A robot's leg joint turns on one crossed roller bearing. This part clamps the bearing's inner ring against a shoulder on the output hub.

Requirements:
- The hub has an external thread M50 x 0.75 behind the bearing, with about 4 mm of full thread.
- The inner ring's end face runs from 50 to 57.5 mm diameter. The outer ring starts at 58.5 mm and must not be touched.
- Planet gears turn 5.2 mm behind the bearing's face. The fixed ring gear round them, of 54 mm pitch diameter, begins 5 mm behind that face and can shift 0.2 mm forward. The nut turns with the hub and must touch neither.
- A fixed collar of 60 mm bore surrounds the space.
- Worst load: a tilting moment of 34 N m on the hub, three times that on landing, and a pull of 180 N when the robot hangs.
- It is tightened from the gear side, before the planets go in.
- Four thousand robots a year use nine each: 36,000.

The tilting moment spreads round the thread. 34,000 / (π x 25²) gives about 17 N per mm of circumference, and over 4 mm of thread that is only 4 MPa. Aluminium 6061-T6 is ample even on landing, and a ring turned from tube is strong enough. Its shape does not keep it from unscrewing, though, and any turn back drives it toward the gears, so its thread gets a locking patch.

The outside is 57 mm, so the nut covers nearly the whole face of the inner ring but stays clear of the outer one. At 5 mm wide it leaves 0.2 mm of running gap to the planets, but none to the ring gear: its back face is flat out to 56.2 mm and rubs there from 54 mm outward. So the part as drawn misses that need. The nut must be 4.6 mm wide, with the hub and the gears left where they are. Then 5 - 4.6 - 0.2 = 0.2 mm stays free even when the ring gear has shifted forward, and the nut still covers the 4 mm of full thread.

There is no room for a hexagon. A single cut 3 mm wide and 1 mm deep across the back face leaves two opposite slots for a face key, and nothing stands out toward the gears. Small chamfers break the outer edges.

The part in CadQuery (millimetres):

```python
"""Large ring nut. It lies as in its joint unit: the bearing's face is on z = -9.5, and the gears lie toward -z."""

import cadquery as cq

LIP = 1.5
NUT_SLOT = (3, 1)
LEAD_IN = 0.4

d = 80  # housing
cross = (50, 66, 8)  # crossed roller bearing: bore, outside, width
nut = (57, 5)  # ring nut of the output bearing: outside, width

cross_back = -LIP - cross[2]
hub_back = cross_back - nut[1]


def ring_nut_outline():
    c, bore, outer = LEAD_IN, cross[0] / 2, nut[0] / 2
    return [(bore, cross_back), (outer - 0.2, cross_back), (outer, cross_back - 0.2), (outer, hub_back + c), (outer - c, hub_back), (bore, hub_back)]


def make_ring_nut():
    """Clamps the output bearing's inner ring against the shoulder of the hub."""
    ring = cq.Workplane("XZ").polyline(ring_nut_outline()).close().revolve(360, (0, 0, 0), (0, 1, 0))
    slot = cq.Workplane("XY").workplane(offset=hub_back).rect(d, NUT_SLOT[0]).extrude(NUT_SLOT[1])
    return ring.cut(slot)


result = make_ring_nut()
```
